- Closes the window over six brake release buttons on a robot arm. Nobody may press them by accident, since the arm then drops.
- Datum: centre of the window, which is 34 × 48 mm in a flat steel cover.
- The cover has M3 threads at (±17, ±55).
- Button tips end 4 mm below the cover's outer face.
- Screw heads and the cover's edge leave a space of 53 × 138 mm round the centre.
- Must come off with a hand tool only, and keep hosed water out with a bead of sealant.
- 30 needed per year.

A flat lid is enough, because the buttons stay 4 mm below the face it lies on. It is laser cut from 3 mm S235 and painted; that thickness does not dent onto the buttons when someone leans on it.

The outline is 50 × 126 mm with 10 mm corners, inside the 53 × 138 mm that the neighbours leave. It overlaps the window by 8 mm at the sides and 39 mm at the ends, which gives the sealant a continuous land. Four 3.4 mm holes take M3 screws, so it opens only with a key. There is no hinge or handle that would invite a hand.

The part in CadQuery (millimetres):

```python
"""Button lid. Shuts the brake release buttons in, 4 clear of their tips; it comes off only with a key.

The window's centre is at (132, 556) here; the lid's outer face is z = 0, and z = 3 lies on the cover.
"""

import cadquery as cq

CLEAR = {3: 3.4, 4: 4.5, 5: 5.5, 6: 6.6, 8: 9, 10: 11, 12: 13, 16: 17, 20: 22, 24: 26}
BOARD_COVER_T = 3
BRAKE_BOARD_AT = (132, 556)
BUTTON_LID_SCREWS = [(BRAKE_BOARD_AT[0] + x, BRAKE_BOARD_AT[1] + z) for x in (-17, 17) for z in (-55, 55)]

screw_holes = cq.Workplane("XY").pushPoints(BUTTON_LID_SCREWS).circle(CLEAR[3] / 2).extrude(BOARD_COVER_T)

result = (
    cq.Workplane("XY")
    .moveTo(*BRAKE_BOARD_AT)
    .rect(50, 126)
    .extrude(BOARD_COVER_T)
    .edges("|Z")
    .fillet(10)
    .cut(screw_holes)
)
```
